The port side of an unmanned helicopter's engine bay needs a cover that comes off for service. Coordinates in mm: x to port and y aft of the mast, z above ground.

- It follows the body, whose half width is 299 at y -800, 343 at -600 and 380 at -350.
- Lower edge through (y, z) -862, 654; -581, 568; -172, 523. Upper edge at x 224 (y -880), 256 (-600), 251 (-260). Rear edge at y -170.5. The front edge stays 1 mm behind the nose cap, whose edge passes y -852 at z 645 and leans 21° forward.
- M4 screws, into rubber nuts in 8 mm holes, at about (260, -896, 837), (284, -853, 725), (293, -195, 1,063), (370, -195, 567), (269, -520, 1,023) and (327, -520, 568).
- A hatch lies 7 mm below the body's surface. Its opening has 72 mm corner radii about (y, z) -722, 786; -718, 756; -325, 710; -312, 790; -362, 896.
- Air loads up to 1 kPa, rain, sun. 15 a year.

Six screws and no hinge: the whole cover lifts off to port, which opens that side of the engine bay.

It is a large, shallow, double-curved shell. Thermoforming needs one tool for it, and 15 a year would not repay anything dearer. I use ASA for its resistance to sun, with a 2 mm wall. All of the shape can leave the tool sideways, so there is no undercut, and the router trims outline and hatch opening in the same side view.

Round the hatch the surface sinks by 7 mm. The slope is spread over 26 mm, because a steep step would thin the sheet as it is drawn. The floor of the recess goes only 2 mm beyond the opening, so the edge itself lies at the hatch's level. The recess also stiffens the sheet round its largest hole.

The screw holes are 4.5 mm, which leaves 0.25 mm each way for the spread of a formed part. The sun asks for more. ASA grows by about 0.07 mm per metre and degree more than the aluminium frame, so at 40 °C of warming the front screws, up to 376 mm from the middle ones, must give 1.1 mm. The spread may already have used up the play in the holes, so the rubber nuts, which have 2 mm of rubber round the screw, have to yield the whole 1.1 mm.

The part in CadQuery (millimetres):

```python
"""Front cowl port."""

import math
import cadquery as cq

UP, PORT, AFT, FORE = (cq.Vector(*v) for v in ((0, 0, 1), (1, 0, 0), (0, 1, 0), (0, -1, 0)))
CLEAR = {3: 3.4, 4: 4.5, 5: 5.5, 6: 6.6, 8: 9, 10: 11, 14: 15}  # ISO 273


def sin(degrees):
    return math.sin(math.radians(degrees))


def cos(degrees):
    return math.cos(math.radians(degrees))


def at(point, way):
    """A place whose z axis points that way."""
    return cq.Plane(origin=point, normal=way)


def steps(start, end, step):
    count = max(round(abs(end - start) / step), 1)
    return [start + (end - start) * k / count for k in range(count + 1)]


def bisect(values, value):
    """How many of the sorted values come before or at that value."""
    low, high = 0, len(values)
    while low < high:
        middle = (low + high) // 2
        low, high = (low, middle) if value < values[middle] else (middle + 1, high)
    return low


POD = [(-1012, 8, 735, 751, 743, 2, 2), (-1006, 85, 688, 800, 743, 2.3, 2.3), (-990, 165, 640, 842, 742, 2.8, 2.7),
       (-968, 226, 606, 872, 740, 3.1, 3.1), (-945, 254, 590, 892, 738, 3.1, 3.2), (-890, 274, 566, 932, 739, 3, 3.1),
       (-800, 299, 534, 986, 742, 2.9, 3.1), (-600, 343, 476, 1068, 746, 2.8, 3.1), (-350, 380, 440, 1126, 748, 2.7, 3.1),
       (-100, 399, 434, 1153, 749, 2.6, 3.2), (150, 403, 444, 1156, 748, 2.6, 3.2), (400, 381, 472, 1136, 745, 2.7, 3.1),
       (650, 319, 516, 1082, 740, 2.7, 3),
       (850, 226, 570, 996, 735, 2.6, 2.8), (960, 145, 620, 900, 730, 2.4, 2.4), (1015, 55, 674, 782, 726, 2, 2)]  # stern
WALL, SEAM = 2, 1
MID_SEAM = -170
NOSE = cq.Plane(origin=(0, -852, 645), xDir=PORT, normal=(0, -cos(21), -sin(21)))  # the nose cap lies ahead of its XY and above its XZ
TOP_EDGE = [(200, -955), (224, -880), (246, -757), (256, -600), (259, -450), (251, -260), (237, -40), (228, 250), (212, 500), (178, 760)]  # x, y
LOW_EDGE = [(-862, 654), (-803, 616), (-714, 594), (-581, 568), (-384, 538), (-172, 523), (66, 518), (290, 524), (508, 548), (760, 612)]  # y, z
WINDOW = [(-722, 786), (-718, 756), (-325, 710), (-312, 790), (-362, 896)]  # y, z of the centres of its corners
WINDOW_R = 72
RECESS = 7
BEVEL = 26
LAP_WIDE = 4
LAP_SCREWS = (-520,)
FORMER_T = 2.5
TAB_REACH = 25
NOSE_FORMER = cq.Plane(origin=NOSE.toWorldCoords((0, 90, -4)), xDir=PORT, normal=NOSE.zDir)
MID_FORMER = cq.Plane(origin=(0, MID_SEAM + 1, 748), xDir=PORT, normal=FORE)
NOSE_TABS = [(22, -1), (-3, -1)]
MID_TABS = [(47, 1), (-26, 1)]


RUN = [0]
for a, b in zip(POD, POD[1:]):
    RUN.append(RUN[-1] + math.hypot(b[0] - a[0], b[1] - a[1]))


def pod_slopes():
    """Slopes of the fair curves through the rows."""
    gaps = [b - a for a, b in zip(RUN, RUN[1:])]
    rates = [[(v - u) / h for u, v in zip(a, b)] for a, b, h in zip(POD, POD[1:], gaps)]
    slopes = [rates[0], *rates]
    for _ in range(30):
        for k in range(1, len(gaps)):
            g, h = gaps[k - 1], gaps[k]
            slopes[k] = [(3 * (h * p + g * q) - h * a - g * b) / (2 * (g + h)) for p, q, a, b in zip(rates[k - 1], rates[k], slopes[k - 1], slopes[k + 1])]
    return slopes


SLOPES = pod_slopes()


def pod_row(run):
    """The row at that length along the pod's waterline."""
    k = min(max(bisect(RUN, run) - 1, 0), len(POD) - 2)
    h = RUN[k + 1] - RUN[k]
    t = (run - RUN[k]) / h
    return [(1 + 2 * t) * (1 - t) ** 2 * a + t * (1 - t) ** 2 * h * p + t * t * (3 - 2 * t) * b + t * t * (t - 1) * h * q
            for a, b, p, q in zip(POD[k], POD[k + 1], *SLOPES[k:k + 2])]


STATIONS = [pod_row(run)[0] for run in range(round(RUN[-1]) + 1)]


def run_at(y):
    k = min(max(bisect(STATIONS, y) - 1, 0), len(STATIONS) - 2)
    return k + (y - STATIONS[k]) / (STATIONS[k + 1] - STATIONS[k])


def runs(start, end, step):
    return steps(run_at(start), run_at(end), step)


def on_pod(run, angle):
    """A point of the bare pod. Angle 0 is port, 90 the crown."""
    y, half, keel, crown, mid, above, below = pod_row(run)
    c, s = cos(angle), sin(angle)
    n, high = (above, crown - mid) if s > 0 else (below, mid - keel)
    r = (abs(c) ** n + abs(s) ** n) ** (-1 / n)
    return half * r * c, y, mid + high * r * s


def blend(t):
    t = min(max(t, 0), 1)
    return t * t * (3 - 2 * t)


def cowl_edges():
    upper = [(y, on_skin(cq.Vector(x, y, 750), UP).origin.z) for x, y in TOP_EDGE]
    return [cq.Edge.makeSpline([cq.Vector(0, y, z) for y, z in points]) for points in (upper, LOW_EDGE)]


def round_from_middle(run, off, upper):
    return on_pod(run, 90 - off if upper else off - 90)


def edge_points(upper):
    return [(p.y, p.z) for p in cowl_edges()[not upper].positions(steps(0, 1, 0.002))]


def edge_height(y, upper):
    points = edge_points(upper)
    k = bisect(points, (y,))
    (y0, z0), (y1, z1) = points[k - 1:k + 1]
    return z0 + (z1 - z0) * (y - y0) / (y1 - y0)


def seam_off(run, upper):
    """The angle from the crown, or from the keel, to the cowl's edge."""
    z = edge_height(pod_row(run)[0], upper)
    low, high = 0, 90
    for _ in range(22):
        middle = (low + high) / 2
        low, high = (middle, high) if (round_from_middle(run, middle, upper)[2] > z) == upper else (low, middle)
    return low


def lap_point(y, beyond, upper):
    """On the port side, so many degrees beyond the cowl's edge, with z along the pod's normal."""
    run = run_at(y)
    off = seam_off(run, upper) + beyond
    outer, inner = (pod_curve(run, [90 - off if upper else off - 90], d, False)[0] for d in (0, 1))
    return at(outer, outer - inner)


def window_recess(y, z):
    """How deep the cowl is let in round the side hatch."""
    reach, inside = [], True
    for (a, b), (c, d) in zip(WINDOW, WINDOW[1:] + WINDOW[:1]):
        t = min(max(((y - a) * (c - a) + (z - b) * (d - b)) / ((c - a) ** 2 + (d - b) ** 2), 0), 1)
        reach.append(math.hypot(y - a - t * (c - a), z - b - t * (d - b)))
        inside &= (c - a) * (z - b) > (d - b) * (y - a)
    return RECESS * (1 if inside else 1 - blend((min(reach) - WINDOW_R - 2) / BEVEL))


def pod_curve(run, angles, depth, level, recess=None):
    """Points round the pod, depth under its skin; level: kept in one plane, for the ends of a loft."""
    points = []
    for a in angles:
        p = on_pod(run, a)
        u = [m - n for m, n in zip(on_pod(run + 1, a), on_pod(run - 1, a))]
        v = [m - n for m, n in zip(on_pod(run, a + 0.1), on_pod(run, a - 0.1))]
        normal = (u[1] * v[2] - u[2] * v[1], u[2] * v[0] - u[0] * v[2], u[0] * v[1] - u[1] * v[0])
        sink = (depth + (recess(p[1], p[2]) if recess else 0)) / math.hypot(*normal)
        points.append([m - n * sink for m, n in zip(p, normal)])
    y = pod_row(run)[0]
    return [cq.Vector(p[0], y if level else p[1], p[2]) for p in points]


def lofted(rows, angles, recess):
    """A patch of the skin, one wall thick."""
    wires = []
    for run in rows:
        outer, inner = (pod_curve(run, angles, d, run in (rows[0], rows[-1]), recess) for d in (0, WALL))
        wires.append(cq.Wire.assembleEdges([
            cq.Edge.makeSpline(outer, parameters=angles),
            cq.Edge.makeLine(outer[-1], inner[-1]),
            cq.Edge.makeSpline(inner, parameters=angles),
            cq.Edge.makeLine(inner[0], outer[0]),
        ]))
    return cq.Workplane(obj=cq.Solid.makeLoft(wires))


def fullness(x, y, z):
    """Under 1 inside the pod, over 1 outside."""
    _, half, keel, crown, mid, above, below = pod_row(run_at(y))
    n, high = (above, crown - mid) if z > mid else (below, mid - keel)
    return (abs(x / half) ** n + abs((z - mid) / high) ** n) ** (1 / n) if POD[0][0] < y < POD[-1][0] else 9


def on_skin(start, way):
    """Where a line from inside comes to the skin, with z along the skin's outward normal."""
    low, high = 0, 600
    for _ in range(22):
        middle = (low + high) / 2
        low, high = (low, middle) if fullness(*(start + way * middle).toTuple()) > 1 else (middle, high)
    p = start + way * low
    normal = cq.Vector(*(fullness(*(p + e).toTuple()) - fullness(*(p - e).toTuple()) for e in (PORT, AFT, UP))).normalized()
    return at(p, normal)


def tabs():
    """The places of the screws into the formers' tabs, on the skin."""
    return [on_skin(plane.origin + plane.zDir * (FORMER_T / 2 + side * TAB_REACH), plane.xDir * cos(angle) + plane.yDir * sin(angle))
            for plane, rows in ((NOSE_FORMER, NOSE_TABS), (MID_FORMER, MID_TABS)) for angle, side in rows]


def skin_screws():
    return tabs() + [lap_point(y, LAP_WIDE / 2, upper) for y in LAP_SCREWS for upper in (True, False)]


def skin_holes(places, d):
    drills = cq.Workplane()
    for place in places:
        drills.add(cq.Workplane(place).cylinder(16, d / 2))
    return drills


def front_patch():
    return lofted(runs(-990, -860, 16) + runs(-860, -195, 9)[1:] + runs(-195, -70, 20)[1:],
                  steps(-75, -30, 3) + steps(-30, 48, 1.5)[1:] + steps(48, 75, 3)[1:], window_recess)


def cowl_outline(start, end):
    """The cowl's outline in side view, drawn out to port."""
    top, bottom = cowl_edges()
    edge = cq.Wire.assembleEdges([
        top,
        cq.Edge.makeLine(top.endPoint(), bottom.endPoint()),
        bottom,
        cq.Edge.makeLine(bottom.startPoint(), top.startPoint()),
    ])
    nose = [NOSE.toWorldCoords((0, y, -SEAM)) for y in (-100, 330)]
    ahead = (
        cq.Workplane("YZ")
        .polyline([(-1100, nose[0].z), *((p.y, p.z) for p in nose), (-1100, nose[1].z)])
        .close()
        .extrude(520)
    )
    length = cq.Workplane("YZ").moveTo((start + end) / 2, 800).rect(end - start, 800).extrude(520)
    return cq.Workplane("YZ").newObject([edge]).toPending().extrude(520).cut(ahead).intersect(length)


def window(r):
    return cq.Workplane("YZ").polyline(WINDOW).close().offset2D(r, "arc").extrude(520)


def front_outline():
    return cowl_outline(POD[0][0], MID_SEAM - SEAM / 2).cut(window(WINDOW_R))


def make_front_cowl_port():
    cowl = front_outline().intersect(front_patch())
    return cowl.cut(skin_holes(skin_screws(), CLEAR[4]))


result = make_front_cowl_port()
```
